The payload of a survey drone hangs from a hollow nose, made as two halves bonded on the centreline. Design the left half. Datum: the centreline, at the outer face of the frame's front beam and the frame's underside. Left is as seen from the front.

- Beam: two 4.2 mm tapping screws come forward through it, 30 and 68 mm left, 40 mm up. Its end, 177 mm left, takes two M3 screws from the side, 5 mm behind its face, 17 and 39 mm up.
- Two 7 mm payload posts, 40 mm left, 75 and 140 mm forward, enter 12 mm from below and end in M4 studs 8 mm long.
- A lid lies 52 mm up, screwed down above the posts.
- Inside, on the floor: a receiver 72 × 44 × 18 mm, centred 44 mm forward on the centreline.
- Leads: a 15 mm way through the back, 28 mm up, and an 8 mm cord grip in the floor, 136 mm forward, both on the centreline.
- Load: 35 N down on the two posts, half of the 7 kg payload; the right half's two posts carry the rest.
- Outdoors; 100 a year.

At 100 a year a mould for this deep shell would not pay, so I have it laser-sintered in PA12. The process builds bosses, ribs and side ear in one piece, without draft.

The posts' 35 N act on average 108 mm ahead of the beam, which makes 3.8 N m. The floor alone would flex, so each post gets a 13 mm boss up to the lid, and a rib 40 mm high ties it to the side wall. Floor, side walls and ribs are 2.5 mm, and the back wall is 5 mm. The posts enter 7.2 mm sockets, 12 mm deep, which take sideways knocks; above them a 5 mm hole holds a threaded insert for the stud. The same boss takes the lid's screw from above.

At the back the shell widens in a 42 mm radius and runs on as a 4 mm wing to the beam's end. An ear wraps the beam's end, so two screws work across the main pair and keep the outer edge from peeling off. The joint on the centreline splits the cord grip's hole, so the grip is laid in before bonding.

The lid drops in between the walls without a seal, and without a drain rain could stand 18 mm deep round the receiver before it ran out by the lead's way. So the floor has an 8 mm hole between the two ribs, 60 mm left and 108 mm forward. Surface tension could hold some 5 mm of water over a 4 mm hole, but only about 1 mm over this one.

CAD program (FreeCAD, mm):

```python
"""Left nose. Forward is -y, and left, as seen from the front, is -x. The beam's outer face lies at y = -322, the frame's underside at z = 0."""

import math
import FreeCAD as App
import Part
from FreeCAD import Vector

X, Y, Z = Vector(1, 0, 0), Vector(0, 1, 0), Vector(0, 0, 1)
BOTH = (-1, 1)
CLEAR = {3: 3.4, 4: 4.5, 5: 5.5, 6: 6.6}

ARM_Z = 440
CORNER = 177  # from the centreline to the front beam's end
PLATE_T, CORE_H = 2, 52
FLOOR_Z = ARM_Z - CORE_H / 2
BELLY_Z = FLOOR_Z - PLATE_T
DECK_Z = FLOOR_Z + CORE_H + PLATE_T
FRAME_END = 322
RAIL_T = 10
NOSE_HALF, NOSE_TIP, NOSE_WING, NOSE_SWEEP, NOSE_ROUND, NOSE_WALL, NOSE_BACK = 78, -477, 4, 42, 22, 2.5, 5
NOSE_H = DECK_Z - BELLY_Z - 1
NOSE_LID_Z = NOSE_H - 3
NOSE_LID_HALF = 96
NOSE_SCREWS, NOSE_SCREW_Z, NOSE_WAY, NOSE_RIB_H = (30, 68), 40, 15, 40
NOSE_EAR_SCREWS = [(s * CORNER, RAIL_T / 2 - FRAME_END, ARM_Z + t * 11) for s in BOTH for t in BOTH]  # the wings wrap the front beam's ends
PAYLOAD_POSTS = [(s * 40, y) for s in BOTH for y in (-462, -397)]
PAYLOAD_D = 7
PAYLOAD_SINK = 12
INSERT_D = 5
INSERT_L = 8
PAYLOAD_LEAD_Y = -458
CORD_GRIP_D = 8
NOSE_DRAIN, NOSE_DRAIN_D = (60, -430), 8  # between the ribs; wide enough that surface tension holds little water back

side = -1


def rod(start, along, d, length):
    return Part.makeCylinder(d / 2, length, Vector(*start), along)


def slab(x0, x1, y0, y1, z0, z1):
    """A block between these faces."""
    return Part.makeBox(abs(x1 - x0), abs(y1 - y0), abs(z1 - z0), Vector(min(x0, x1), min(y0, y1), min(z0, z1)))


def nose_plan(inset=0):
    """This side's half of the nose from above, or with inset the room in it."""
    sweep_y = -FRAME_END - NOSE_WING - NOSE_SWEEP
    half, back = (NOSE_LID_HALF - inset, -FRAME_END - NOSE_BACK - inset + NOSE_WALL) if inset else (CORNER, -FRAME_END)
    wall, tip = NOSE_HALF - inset, NOSE_TIP + inset

    def at(x, y):
        return Vector(side * x, y, 0)

    # the rounded front corner
    r = NOSE_ROUND - inset
    k = r * (1 - math.sqrt(0.5))
    corner = Part.Arc(at(wall - r, tip), at(wall - k, tip + k), at(wall, tip + r))

    # the sweep from the side into the wing, cut short where the room ends
    sweep_x, sweep_r = NOSE_HALF + NOSE_SWEEP, NOSE_SWEEP + inset
    turn = math.acos((sweep_x - min(half, sweep_x)) / sweep_r)

    def on_sweep(a):
        return at(sweep_x - sweep_r * math.cos(a), sweep_y + sweep_r * math.sin(a))

    end = on_sweep(turn)
    sweep = Part.Arc(at(wall, sweep_y), on_sweep(turn / 2), end)

    points = [end]
    if half > sweep_x:
        points.append(at(half, end.y))
    points += [at(half, back), at(0, back), at(0, tip), at(wall - r, tip)]
    flank = Part.LineSegment(at(wall, tip + r), at(wall, sweep_y))
    edges = Part.makePolygon(points).Edges + [corner.toShape(), flank.toShape(), sweep.toShape()]
    return Part.Face(Part.Wire(edges))


shell = nose_plan().extrude(Z * NOSE_H)
room = nose_plan(NOSE_WALL).extrude(Z * NOSE_H)
room.translate(Z * NOSE_WALL)
shell = shell.cut(room)

solids, holes = [], []
for x, y in PAYLOAD_POSTS:
    if x * side > 0:
        solids.append(rod((x, y, 0), Z, 13, NOSE_LID_Z))
        solids.append(slab(x, math.copysign(NOSE_HALF - 2, x), y - NOSE_WALL / 2, y + NOSE_WALL / 2, 0, NOSE_RIB_H))
        holes.append(rod((x, y, 0), Z, PAYLOAD_D + 0.2, PAYLOAD_SINK))  # the socket takes a knock off the post's stud
        holes.append(rod((x, y, PAYLOAD_SINK), Z, INSERT_D, INSERT_L + 2))
        holes.append(rod((x, y, NOSE_LID_Z), -Z, 3.3, 14))
for x in NOSE_SCREWS:
    solids.append(rod((side * x, -FRAME_END, NOSE_SCREW_Z), -Y, 10, 16))
    holes.append(rod((side * x, -FRAME_END, NOSE_SCREW_Z), -Y, 3.3, 14))
solids.append(slab(side * CORNER, side * (CORNER + NOSE_WALL), 1 - NOSE_WING - FRAME_END, RAIL_T - FRAME_END, 0, NOSE_H))
for x, y, z in NOSE_EAR_SCREWS:
    if x * side > 0:
        holes.append(rod((x, y, z - BELLY_Z), X * side, CLEAR[3], NOSE_WALL))
holes.append(rod((0, -FRAME_END, ARM_Z - BELLY_Z), -Y, NOSE_WAY, NOSE_BACK + 1))
holes.append(rod((0, PAYLOAD_LEAD_Y, 0), Z, CORD_GRIP_D, NOSE_WALL))
holes.append(rod((side * NOSE_DRAIN[0], NOSE_DRAIN[1], 0), Z, NOSE_DRAIN_D, NOSE_WALL))

shell = shell.multiFuse(solids).removeSplitter()
for hole in holes:
    shell = shell.cut(hole)
shell = shell.removeSplitter()

tip_edges = [e for e in shell.Edges
             if e.BoundBox.ZLength > 1 and abs(e.CenterOfMass.x) < 0.01 and e.CenterOfMass.y < NOSE_TIP + 0.01]
result = shell.makeChamfer(0.6, tip_edges)
Part.show(result)
```
